An exercise machine stands on two steel cross tubes, which are taken off for packing. This part joins the end of the frame's beam to one tube.

Datum: the cross tube's axis, at the middle of its length.
- Tube: 50 mm outside, horizontal, held by two M8 bolts 63 mm either side of the middle. The bolts point 45 degrees up towards the beam.
- Beam: steel, 80 mm wide, 2 mm wall, square to the tube. Its top is 27 mm above the axis and its underside 13 mm below. Its end starts 10 mm from the axis and is cut to fit this part.
- The tube's end caps begin 193 mm from the middle.
- Load: 1080 N downwards, with 165 N m that tries to roll the beam sideways.
- Dry room.
- 40,000 a year.

The tube has to come off, yet must not rock under 165 N m. I use a curved plate that lies on the tube and is welded to the beam: 3 mm mild steel strip, blanked, rolled to a 25 mm inside radius and then drilled.

The arc is 156 degrees, centred on the bolts. That is less than half a turn, so the tube drops in along the bolts' direction. The lower edge ends 33 degrees below horizontal; the beam's underside meets the plate at about 28, which leaves a narrow land for the weld.

The plate is 160 mm long, twice the beam's width, so both bolts stand clear of the beam's sides and a spanner reaches them. If the beam rolls about one end of the plate, the far bolt, 143 mm away and at 45 degrees, takes at most 1630 N, little for an M8. The holes are 9 mm, and the corners are rounded to 5 mm.

The model, in OpenSCAD:

```openscad
// Saddle. z runs along the cross tube, to the left, and -x is the way the bolts point, 45 degrees up towards the beam.

$fn = 96;
eps = 0.1;

plate = 3;
SIDES = [-1, 1]; // right, left
tube_d = 50;
foot_bolt_y = 63;
saddle_len = 160;
saddle_arc = 156;
saddle_r = tube_d / 2 + plate;
plate_corner = 5;

// What the rounding takes off the upper corner on the +y side, cut square to the plate's edge.
module corner_cut() {
    rotate([0, 0, 180 - saddle_arc / 2])
        rotate([90, 0, 90])
            linear_extrude(saddle_r + eps)
                translate([plate_corner, saddle_len / 2 - plate_corner])
                    difference() {
                        translate([-plate_corner - eps, 0])
                            square(plate_corner + eps);
                        circle(plate_corner);
                    }
}

module saddle() {
    difference() {
        rotate([0, 0, 180 - saddle_arc / 2])
            rotate_extrude(angle = saddle_arc)
                translate([tube_d / 2, -saddle_len / 2])
                    square([plate, saddle_len]);

        for (my = [0, 1], mz = [0, 1])
            mirror([0, my, 0])
                mirror([0, 0, mz])
                    corner_cut();
    }
}

module plate_bolts() {
    for (s = SIDES)
        translate([0, 0, s * foot_bolt_y])
            rotate([0, -90, 0])
                cylinder(h = 2 * saddle_r, r = 9 / 2);
}

difference() {
    saddle();
    plate_bolts();
}
```
